- Horizontal member at the foot of a steel-framed inspection cabinet. Three close the sides and rear; three more cross the cabinet and carry its floor.
- Datum: middle of the length, at the underside of the frame, on the member's outer face.
- Ends meet flat steel faces at −550 and +550 mm, either 75 mm square posts or the side members. The middle floor member meets the side members at mid-length.
- Its top must lie at 60 mm, where panels and floor begin. Nothing may hang below 0.
- It must fill the posts' 75 mm depth, flush on both faces.
- Load: floor and equipment, about 110 kg. Assume one member may carry all of it.
- Indoor laboratory; joined permanently into the frame.
- 72 a year, one design for all six places.

The brief fixes the envelope at 1,100 × 60 × 75 mm, so the choice is what fills it. I use S235 rectangular tube with a 3 mm wall, sawn square and welded to its neighbours. It needs no end fittings and gives flat faces all round. But 75 × 60 mm isn't a usual stock size. If no dealer has it, fold two channels from 3 mm sheet, 60 mm high with 37.5 mm flanges, and weld them together along the top and the underside, with the seams ground flush.

With 110 kg spread along one rail, the bending moment is 1,079 × 1.1 / 8 = 148 N m. The section modulus is about 14,500 mm³, so the stress is only 10 MPa and the sag about 0.2 mm. Stiffness is ample, and the wall also suits welding.

Both ends are closed by the welds, so trapped air would blow through the last of the bead. One 4 mm hole in the middle of the inner face lets it out, where it can't be seen from outside. On the two side members the middle floor member's open end lies over this hole, so their air passes into that member and leaves by its hole. The rail is symmetrical about its middle, so the same piece serves the sides and the floor.

CAD program (CadQuery, mm):

```python
"""Bottom rail: x along it, y up from its underside, z out of its outer face."""

import cadquery as cq

HALF = 625  # centre to an outer face
POST, TUBE_WALL, TUBE_R = 75, 3, 4
OPENING = 2 * (HALF - POST)
FRAME_Z = 100
PANEL_Z = (160, 720)
VENT = 4  # lets the air out of a tube while it is welded


def slab(w, h, length, r):
    return cq.Workplane("YZ").box(w, h, length).edges("|X").fillet(r)


def tube(w, h, length):
    bore = slab(w - 2 * TUBE_WALL, h - 2 * TUBE_WALL, length, TUBE_R - TUBE_WALL)
    return slab(w, h, length, TUBE_R).cut(bore)


height = PANEL_Z[0] - FRAME_Z

vent = (
    cq.Workplane("XY", origin=(0, height / 2, -POST))
    .circle(VENT / 2)
    .extrude(POST / 2)
)

bar = tube(height, POST, OPENING).translate((0, height / 2, -POST / 2)).cut(vent)

result = bar
```
